- Closes the lower left side of a wafer coater and comes off from outside for service on drains, ducts and drives.
- Datum: middle of the opening, which is 1,140 long and 616 high.
- The frame round it is flush. Above and below it is 80 mm high; at the ends it is flat for 42 mm and then curves away.
- The frame has M5 threads 20 mm above and below the opening, at −480, 0 and +480.
- A flush upright, 40 mm wide, crosses the opening. Its rear face lies 180 mm toward the rear, and a bulkhead meets it there. The bay in front of it holds electrics, cooled by two fans in the opposite wall, whose guards leave 12,600 mm² free together; air must pass here.
- The bay behind it holds chemicals under exhaust and must stay shut.
- No finger may get in. One person lifts the panel.
- Clean room; 30 a year.

Since it must come off from outside, the panel lies on the frame instead of inside the opening. It is a flat steel sheet, 1,200 x 676 mm, that laps the frame by 30 mm all round. At the ends this stays on the 42 mm of flat post.

Six 5.5 mm holes match the frame's threads, 10 mm from the sheet's edge. Without folds the sheet has to be stiff by itself, so I take 2 mm DC01. It weighs about 12.5 kg, which one person can hold while starting the screws. Laser cutting makes outline, holes and vents together; the edges are brushed and the sheet is powder-coated.

The vents are 24 slots of 120 x 6 mm. Their 17,200 mm² exceed the free area at the fans, and 6 mm keeps fingers out. They stand in two columns of 12 about the panel's middle and reach 130 mm to either side. That is 10 mm short of the upright, so the chemical bay stays closed.

The six holes are symmetrical, so after service the panel can go back turned round or inside out. Three columns of 8 in the front half would then open 16 slots to the chemicals and leave the electrics only 8. With the vents about the middle, the panel is the same every way round, and none is wrong. The price is that they lie 215 mm behind the middle of the electrics' bay, so air from its front end has farther to go.

The model, in build123d:

```python
"""Left lower panel. Screwed on from outside: the developer's drain, duct and drives are reached behind it. Only the front bay, with the electrics, has vents.
From the middle of the opening, in the frame's face: x points to the front, y up and z outward."""

from build123d import *

def grid(dx, dy, about=(0, 0)):
    """The corners of a rectangle dx by dy; two points if one of the sizes is 0."""
    return sorted({(about[0] + i * dx / 2, about[1] + j * dy / 2) for i in (-1, 1) for j in (-1, 1)})


def row(count, pitch, middle=0):
    return [middle + (k - (count - 1) / 2) * pitch for k in range(count)]


CLEAR = {2.5: 2.9, 3: 3.4, 4: 4.5, 5: 5.5, 6: 6.6, 8: 9}
DEPTH = 1300
FRAME_Z = 110
CELL = 40
POST = 80
OPEN_Y = DEPTH / 2 - POST
SILL_Z = FRAME_Z + POST
WAIST_Z = 806
LEFT_LOWER_BAY, PANEL_LAP = (-OPEN_Y, OPEN_Y, SILL_Z, WAIST_Z), 30  # left, right, bottom and top
LEFT_PANEL_SCREWS = [at for x in row(3, 480) for at in grid(0, WAIST_Z - SILL_Z + CELL, (x, 0))]
PANEL_T = 2
CUT = Mode.SUBTRACT
CENTRE = ((0, 0),)


def across(axis, span):
    """The sketch plane of a feature that spans along axis; its coordinates are the other two, in x, y, z order."""
    return Plane.XZ.offset(-max(span)) if axis == "Y" else (Plane.YZ if axis == "X" else Plane.XY).offset(min(span))


def boss(d, span, at=CENTRE, axis="Z", mode=Mode.ADD):
    with BuildSketch(across(axis, span)) as outline:
        with Locations(*at):
            Circle(d / 2)
    extrude(outline.sketch, abs(span[1] - span[0]), mode=mode)


def holes(d, span, at=CENTRE, axis="Z"):
    boss(d, span, at, axis, CUT)


def pad(size, span, at=CENTRE, axis="Z", r=0, mode=Mode.ADD):
    with BuildSketch(across(axis, span)) as outline:
        with Locations(*at):
            RectangleRounded(*size, r) if r else Rectangle(*size)
    extrude(outline.sketch, abs(span[1] - span[0]), mode=mode)


def pocket(size, span, at=CENTRE, axis="Z", r=0):
    pad(size, span, at, axis, r, CUT)


def bay_size(bay, less=0):
    left, right, bottom, top = bay
    return right - left - less, top - bottom - less


with BuildPart() as part:
    pad([size + 2 * PANEL_LAP for size in bay_size(LEFT_LOWER_BAY, 0)], (0, PANEL_T), r=6)
    holes(CLEAR[5], (0, PANEL_T), LEFT_PANEL_SCREWS)
    pocket((120, 6), (0, PANEL_T), [(x, y) for x in row(2, 140) for y in row(12, 16)], r=2.5)  # symmetrical, so that they miss the chemical bay every way round

result = part.part
```
